On a survey multicopter's forward arms, this cover closes the top between motor pod and white arm skin. Datum: the rotor axis at the centre of the arm's 30 mm tube; x runs inward, z up, in mm. The pod is 65 in radius at z 44, narrowing 5 degrees downward. A pod band ends on a line from x 34, z 3 to x 46, z 44. The lower skin's rim follows z = 7 − 0.105x. The arm's half width there is 25.5 + 0.032x, leaning in 3 degrees; its top is at 41 − 0.018x. The lower skin sweeps out of the pod in a radius of 47 at its rim. The white skin, 1.1 thick and rounded at 22 along its top edges, begins on a curve through (134, 50), (147, 12), (156, −2) and (172, −12). It needs a hold for a 2.9 mm screw on each side at x 178, z 8. The tube carries the motor's leads; a liner of 14 mm bore, bonded in it at x 100, keeps them off screw points. The cover goes on from above, sliding down along the band's leaning end, and lives in sun, rain and rotor wash; 180 a year.

The outside is given by the skins around it; what is left to design is how it holds on and how it carries the white skin's screws. Bosses at several angles under a thin curved wall would need slides in a mould, so it is printed in PA12 powder.

The wall is 1.2 mm. Past x 136 it thickens to 2.6 mm, because the curved edge leaves pointed ends there that would break.

Underneath is a half sleeve, 33 mm outside and open below, so that the cover drops over the tube from above. Two sunk screw holes at x 100, tilted 10 degrees upward, let 2.9 x 19 mm screws pass through 9 mm bosses into 2.3 mm pilot holes in the tube's sides. Their points end in the tube's liner, 0.8 mm short of its bore, so longer screws must not be used.

The sleeve runs on to x 184 under the white skin. There two 7.5 mm posts end 0.1 mm behind that skin, with 2.3 mm pilot holes for its screws. A cut-out in the top of the sleeve saves material between the two pairs of bosses.

The model, in build123d:

```python
"""Neck cover."""

import math
from build123d import *

ROTOR_RADIUS = 800  # from a forward rotor's axis, where the origin lies, to the aircraft's middle
REAR_REACH = 620
TAIL_REACH = 510
GAP = 0.2
ARM_HALF = (25.5, 0.032)
ARM_TOP = (41, -0.018)
ARM_RIM = (7, -0.105)
TUB_DRAFT = 5
TUB_EDGE = 18
NECK_BLEND = 40
SHELL_WALL, SHELL_DRAFT, SHELL_EDGE = 1.1, 3, 22
TAIL_KNEE, TAIL_RIM, RIM_BLEND = 190, (340, 68), 80  # from the knee the tail's rim rises to the level of the rear arms'
RIM_NOOK = 9  # inside corners of a trimmed rim
FAIRING_NOSE = ((134, 50), (147, 12), (156, -2), (172, -12))
NECK_SCREW_X, NECK_SCREW_RISE, NECK_SCREW_SEAT, NECK_WALL = 100, 10, 26.8, 1.2
NECK_TIP = (136, 2.6)  # from where the neck cover's pointed ends are thicker, and their wall
FAIRING_SCREW_X = 178
FAIRING_SCREW_Z = 8
POD_BOTTOM = -24
POD_TOP = 44
POD_RADIUS = 65
BAND_ENDS, REAR_POD_ENDS = (34, 46), (47, 43)  # the seam between a pod's wall and its neck cover: at the rim, and at the pod's top
SPAR_D = 30
FREE_3 = 3.4
PILOT_2_9 = 2.3
UP = (0, 0, 1)
PORT = (1, 0, 0)
AHEAD = (0, -1, 0)
SIDES = (1, -1)
CUT = Mode.SUBTRACT


def block(x0, x1, y0, y1, z0, z1, r=0, along=Axis.Z, mode=Mode.ADD):
    """A box between those faces; r rounds its edges along one axis."""
    box = Solid.make_box(abs(x1 - x0), abs(y1 - y0), abs(z1 - z0), Plane((min(x0, x1), min(y0, y1), min(z0, z1))))
    add(box.fillet(r, box.edges().filter_by(along)) if r else box, mode=mode)


def bosses(d, length, starts, along=UP, mode=Mode.ADD):
    add([Solid.make_cylinder(d / 2, length, Plane(start, z_dir=along)) for start in starts], mode=mode)


def holes(d, depth, starts, along=UP):
    bosses(d, depth, starts, along, CUT)


def outline(points, r=0, plane=Plane.XY):
    """A polygon with its corners rounded."""
    with BuildSketch(plane) as sketch:
        Polygon(*points, align=None)
        if r:
            fillet(sketch.vertices(), r)
    return sketch.sketch


def prism(points, plane, depth, r=0, mode=Mode.ADD):
    extrude(outline(points, r, plane), depth, dir=plane.z_dir, mode=mode)


def slope(angle):
    return math.tan(math.radians(angle))


def rounded(points, plane=Plane.XY):
    """A polygon whose corners each have a radius of their own."""
    with BuildSketch() as sketch:
        Polygon(*[p[:2] for p in points], align=None)
        for x, y, r in points:
            if r:
                fillet(sketch.vertices().sort_by_distance((x, y, 0))[0], r)
    return plane * sketch.sketch


def shrunk(sketch, by):
    with BuildSketch(mode=Mode.PRIVATE) as smaller:
        add(sketch)
        if by:
            offset(amount=-by, kind=Kind.INTERSECTION)
    return smaller.sketch


def drafted(sketch, way, depth, draft):
    """A sketch drawn that way, narrowing by the draft."""
    face = sketch.face()
    return Solid.extrude_taper(face if face.normal_at().dot(Vector(way)) > 0 else -face, Vector(way) * depth, draft)


REACHES = (ROTOR_RADIUS, ROTOR_RADIUS, REAR_REACH, TAIL_REACH, REAR_REACH, ROTOR_RADIUS)
FROM_SIDE = Plane.XZ.offset(-ROTOR_RADIUS)


def along(line, x):
    return line[0] + line[1] * x


def rim_line(k):
    """The rim of arm k, seen from its side."""
    start = [(-200, ARM_RIM[0]), (0, ARM_RIM[0])]
    if k == 3:
        return [*start, (TAIL_KNEE, along(ARM_RIM, TAIL_KNEE)), TAIL_RIM, (REACHES[k] + 100, TAIL_RIM[1])]
    return [*start, (REACHES[k] + 100, along(ARM_RIM, REACHES[k] + 100))]


def rim_z(k, x):
    (x0, z0), (x1, z1) = next(run for run in zip(rim_line(k), rim_line(k)[1:]) if x <= run[1][0] or run[1] == rim_line(k)[-1])
    return z0 + (z1 - z0) * (x - x0) / (x1 - x0)


def over_rim(k, lift=0):
    """All that lies over the rim of arm k, in the arm's own frame."""
    start, axis, *knees, end = ((x, z + lift, 0) for x, z in rim_line(k))
    with BuildPart() as region:
        extrude(rounded([start, axis, *((x, z, RIM_BLEND) for x, z, _ in knees), end, (end[0], 200, 0), (start[0], 200, 0)], FROM_SIDE), 2 * ROTOR_RADIUS, dir=AHEAD)
    return region.part


def behind_seam(k, ends, shift):
    """All that lies over the rim of arm k, on the fuselage's side of the seam in its pod's wall; in a rear pod the two meet in a round."""
    low, high = (x + shift for x in ends)
    rake = (high - low) / (POD_TOP - rim_z(0, low))
    with BuildPart() as region:
        prism([(low - 10 * rake, rim_z(0, low) - 10), (high + 150 * rake, POD_TOP + 150), (1000, POD_TOP + 150), (1000, -150), (low - 10 * rake, -150)], FROM_SIDE, 2 * ROTOR_RADIUS)
        add(over_rim(k, shift), mode=Mode.INTERSECT)
        if ends == REAR_POD_ENDS:
            fillet(region.edges().sort_by_distance((low, 0, rim_z(0, low)))[0], RIM_NOOK - shift)
    return region.part


def bowl(wall=0):
    """The round part of a pod, or the room inside a wall, which runs past the pod's top."""
    top, floor = POD_TOP + (wall > 0), POD_BOTTOM + wall
    rim, low = (POD_RADIUS - wall - (POD_TOP - z) * slope(TUB_DRAFT) for z in (top, floor))
    with BuildPart() as body:
        revolve(rounded([(0, floor, 0), (low, floor, TUB_EDGE - wall), (rim, top, 0), (0, top, 0)], Plane.XZ), Axis.Z)
    return body.part


def fairing_side(side):
    """The plane of an arm's white side, at its screw."""
    def point(x, z):
        return Vector(x, side * (along(ARM_HALF, x) - (z - rim_z(0, x)) * slope(SHELL_DRAFT)), z)
    at = point(FAIRING_SCREW_X, FAIRING_SCREW_Z)
    return Plane(at, z_dir=(point(at.X, at.Z + 1) - at).cross(point(at.X + 1, at.Z) - at) * side)


def neck_seat(side):
    way = Vector(0, side * math.cos(math.radians(NECK_SCREW_RISE)), math.sin(math.radians(NECK_SCREW_RISE)))
    return Plane(Vector(NECK_SCREW_X, 0, 0) + way * NECK_SCREW_SEAT, z_dir=way)


def ahead_of_fairing(shift=0):
    """All that lies on the rotor's side of the white shell's curved end."""
    top, knee, through, end = ((x + shift, z) for x, z in FAIRING_NOSE)
    with BuildPart() as region:
        with BuildSketch(Plane.XZ):
            with BuildLine():
                Polyline(end, (end[0], -150), (-100, -150), (-100, 100), (top[0], 100), top, knee)
                ThreePointArc(knee, through, end)
            make_face()
        extrude(amount=100, both=True)
    return region.part


def neck(wall=0):
    """The top of an arm, from where it sweeps out of the pod; or the room under it."""
    low, end = -15, FAIRING_NOSE[-1][0] + 10
    halves = [(x, along(ARM_HALF, x) + (rim_z(0, x) - low) * slope(SHELL_DRAFT)) for x in (0, end + bool(wall))]
    with BuildSketch() as plan:
        Polygon(*halves[::-1], *[(x, -y) for x, y in halves], align=None)
        Circle(POD_RADIUS - 4)
        fillet(plan.vertices().filter_by(lambda v: 0 < v.X < POD_RADIUS), NECK_BLEND + 5)
    with BuildPart() as body:
        add(drafted(Pos(0, 0, low) * shrunk(plan.sketch, wall), UP, 70, SHELL_DRAFT))
        split(bisect_by=Plane((0, 0, ARM_TOP[0] - wall), z_dir=(ARM_TOP[1], 0, -1)))
        fillet(body.faces().sort_by(Axis.Z)[-1].edges().filter_by(lambda e: e.center().X < end - 9), SHELL_EDGE - wall)
    return body.part


ends = BAND_ENDS

with BuildPart() as cover:
    add([bowl(), neck()])
    add([bowl(NECK_WALL), split(neck(NECK_WALL), Plane.YZ.offset(NECK_TIP[0]), Keep.BOTTOM, mode=Mode.PRIVATE), neck(NECK_TIP[1])], mode=CUT)
    for region in (behind_seam(0, ends, GAP / 2), ahead_of_fairing(-0.4)):
        add(region, mode=Mode.INTERSECT)
    with BuildPart(mode=Mode.PRIVATE) as sleeve:
        bosses(SPAR_D + 3, FAIRING_SCREW_X - NECK_SCREW_X + 14, [(NECK_SCREW_X - 8, 0, 0)], PORT)
        block(0, 300, -30, 30, -30, 0, mode=CUT)
        holes(22, FAIRING_SCREW_X - NECK_SCREW_X - 24, [(NECK_SCREW_X + 12, 0, 16)], PORT)
    add(sleeve.part)
    for side in SIDES:
        seat, inside = neck_seat(side), fairing_side(side).offset(-SHELL_WALL - 0.1)
        bosses(9, 14, [seat.offset(0.9).origin], -seat.z_dir)
        holes(6.2, 4, [seat.origin], seat.z_dir)
        holes(FREE_3, 16, [seat.origin], -seat.z_dir)
        bosses(7.5, 19, [inside.origin], -inside.z_dir)
        holes(PILOT_2_9, 11, [inside.origin], -inside.z_dir)
    holes(SPAR_D + 0.1, 150, [(NECK_SCREW_X - 20, 0, 0)], PORT)

result = cover.part
```
